A cabinet of up to 130 kg rolls on four castors bolted under a 1.5 mm sheet floor. The castors stand inboard of the walls, so the floor needs a rib over each front-and-rear pair. 1,000 ribs a year.

Measured from the floor's upper face and the line through the two castors:

- Castor centres 610 mm apart, each 65 mm from the nearer end wall. The wheels swivel, and touch the ground 30 mm from these centres.
- Each castor has four M6 nuts on the floor, at ±22 mm across the line, 11 mm in diameter; bolt ends rise 7.5 mm.
- Load: 640 N upward at one castor, when the cabinet rocks on two.
- The floor's end flanges leave 735 mm between them.
- A chute's floor lies 24.5 mm above.
- The floor is welded to its front and side walls, and the whole is painted afterwards. The rear wall is screwed on.

The rib has to straddle the nuts and still be welded flat to the floor, so it is a top hat. The channel is 62 mm wide inside, against 55 mm over the nuts, and 20 mm high inside, clear of the bolt ends. Its 15 mm feet give room for spot welds. At 21 mm overall it stays 3.5 mm under the chute.

One castor's 640 N bends the rib most when its wheel is turned toward the middle, 95 mm from one end: 640 × 95 × 645 / 740 = 53 N m. The section has about 740 mm³, so the stress is 72 MPa without counting the floor. That lets 1 mm DC01 do, laser cut and folded four times. The length of 728 mm leaves 3.5 mm at each end for the floor's bends.

The part in build123d (millimetres):

```python
"""Stiffener."""

from build123d import *

skin = 1
depth = 740
stiffener_w, stiffener_h, stiffener_foot = 62, 20, 15
AXES = {"x": Vector(1, 0, 0), "y": Vector(0, 1, 0), "z": Vector(0, 0, 1)}


def across(axis, at):
    """The sketch plane across an axis: (y, z) across x, (x, z) across y, (x, y) across z."""
    return {"x": Plane.YZ.offset(at), "y": Plane.XZ.offset(-at), "z": Plane.XY.offset(at)}[axis]


def fold(axis, start, end, points, t, radii=None):
    """Sheet that runs along an axis. Its section lies to the left of the points; bends have an inside radius of t, or of radii."""
    path = [Vector(*p) for p in points]
    ways = [(b - a).normalized() for a, b in zip(path, path[1:])]
    left = [Vector(-w.Y, w.X) for w in ways]
    other = [p + (a + b) * (t / (1 + a.dot(b))) for p, a, b in zip(path, left[:1] + left, left + left[-1:])]
    with BuildSketch(across(axis, start)) as section:
        Polygon(*other[::-1], *path, align=None)
        for k, r in enumerate(radii or [t] * (len(path) - 2), 1):
            outer, inner = (path[k], other[k]) if ways[k - 1].cross(ways[k]).Z > 0 else (other[k], path[k])
            fillet(section.vertices().sort_by_distance(inner)[0], r)
            fillet(section.vertices().sort_by_distance(outer)[0], r + t)
    extrude(section.sketch, amount=end - start, dir=AXES[axis])


w, foot = stiffener_w / 2, stiffener_w / 2 + stiffener_foot
with BuildPart() as hat:
    fold("y", 6 - depth / 2, depth / 2 - 6, [(-foot, 0), (-w, 0), (-w, stiffener_h), (w, stiffener_h), (w, 0), (foot, 0)], skin)

result = hat.part
```
